Two upright rods guide the mower's cutting unit, and a small gearmotor with a lead screw raises it. We need the part that ties the rods' tops together and carries that motor.

Datum: the blade disc's axis, with heights above the lawn. The rods are 8 mm thick, end at z = 184 at x = ±40, y = 50, and are tapped M4. The screw's axis is at x = 0, y = 64. The motor is 25 mm wide and 52 mm high. It is held from below by two M3 screws 8.5 mm either side of that axis along y, and has an 8.4 mm nose.

The housing's ceiling is at z = 226, and its round wall has a radius of 63.7 mm about x = 0, y = 22. Below, the raised unit reaches z = 163 between the rods. Its guide sleeves, 15.6 mm wide, rise round the rods to z = 184.

The screw can stall at 150 N. The space is dry and sealed. 40,000 a year.

Height settles the shape. On a flat bar across the rods the motor would end at 184 + 2.5 + 52 = 238.5 mm, through the ceiling. So the strip dips 16 mm between the rods: its brims lie on their ends, and the motor stands on the sole and ends at 222.5 mm. The sole's underside, at 168 mm, stays 5 mm above the raised unit.

Galvanised steel sheet, 2.5 mm thick, is pierced and bent in one progressive die. At a stall, 150 N × 80 mm / 4 = 3 N m acts at the middle. There the sole is 40 mm deep along y, less 15 mm of holes, which gives 26 mm³ and 115 MPa.

The side walls pass the guide sleeves by about 2.7 mm. The brims are only 23 mm deep, and a nose carries the motor's outer screw. Corners of 4 mm radius clear the round wall. Holes are 4.5 mm for the rods' screws, 8.6 mm for the nose and 3.2 mm for the motor's screws.

The model, in FreeCAD:

```python
"""Lift bridge, about the blade disc's axis; z = 0 is the sole's underside, 168 mm above the lawn."""

import FreeCAD as App
import Part
from FreeCAD import Vector

SIDES = (-1, 1)
ROD_AT = [(-40, 50), (40, 50)]
SLEEVE_Z = (144, 184)
LEAD_AT = (0, 64)
BRIDGE_Z = 168


def slab(corners, r, root, tip):
    """A block on a plan of corners, rounded."""
    points = [Vector(x, y, root) for x, y in corners]
    block = Part.Face(Part.makePolygon(points + points[:1])).extrude(Vector(0, 0, tip - root))
    uprights = [e for e in block.Edges if abs(e.Vertexes[0].Z - e.Vertexes[-1].Z) > 0.01]
    return block.makeFillet(r, uprights)


def shifted(point, by):
    return point[0] + by[0], point[1] + by[1]


BRIDGE_T, BRIDGE_SOLE, BRIDGE_END, BRIDGE_Y, BRIDGE_NOSE = 2.5, 24.5, 48.5, (40, 63), (17, 80)
BRIDGE_STEP = SLEEVE_Z[1] - BRIDGE_Z
GEARMOTOR_SCREWS = [shifted(LEAD_AT, (0, side * 8.5)) for side in SIDES]
BRIDGE_HOLES = [*((at, 4.5) for at in ROD_AT), (LEAD_AT, 8.6), *((at, 3.2) for at in GEARMOTOR_SCREWS)]


def bridge_plan(end):
    (near, far), (half, nose) = BRIDGE_Y, BRIDGE_NOSE
    return [(-end, near), (end, near), (end, far), (half, far), (half - 5, nose), (5 - half, nose), (-half, far), (-end, far)]


def make_lift_bridge():
    """A hat section: its brims lie on the rods, and the lift motor stands between them."""
    t = BRIDGE_T
    depth, top = BRIDGE_NOSE[1], BRIDGE_STEP + t
    inner, outer = BRIDGE_SOLE + t, BRIDGE_SOLE + 2 * t  # the wall's two faces
    half = [(outer, 0), (outer, BRIDGE_STEP), (BRIDGE_END, BRIDGE_STEP), (BRIDGE_END, top), (inner, top), (inner, t)]
    points = [Vector(x, 0, z) for x, z in half] + [Vector(-x, 0, z) for x, z in reversed(half)]
    bridge = Part.Face(Part.makePolygon(points + points[:1])).extrude(Vector(0, depth, 0))

    # each bend is t inside and 2 * t outside
    for r, bends in ((t, [(inner, t), (outer, BRIDGE_STEP)]), (2 * t, [(outer, 0), (inner, top)])):
        middles = [Vector(side * x, depth / 2, z) for side in SIDES for x, z in bends]
        edges = [e for e in bridge.Edges if any(e.CenterOfMass.distanceToPoint(m) < 0.01 for m in middles)]
        bridge = bridge.makeFillet(r, edges)

    bridge = bridge.common(slab(bridge_plan(BRIDGE_END), 4, 0, top))
    for (x, y), d in BRIDGE_HOLES:
        bridge = bridge.cut(Part.makeCylinder(d / 2, top + 2, Vector(x, y, -1)))
    return bridge.removeSplitter()


result = make_lift_bridge()
Part.show(result)
```
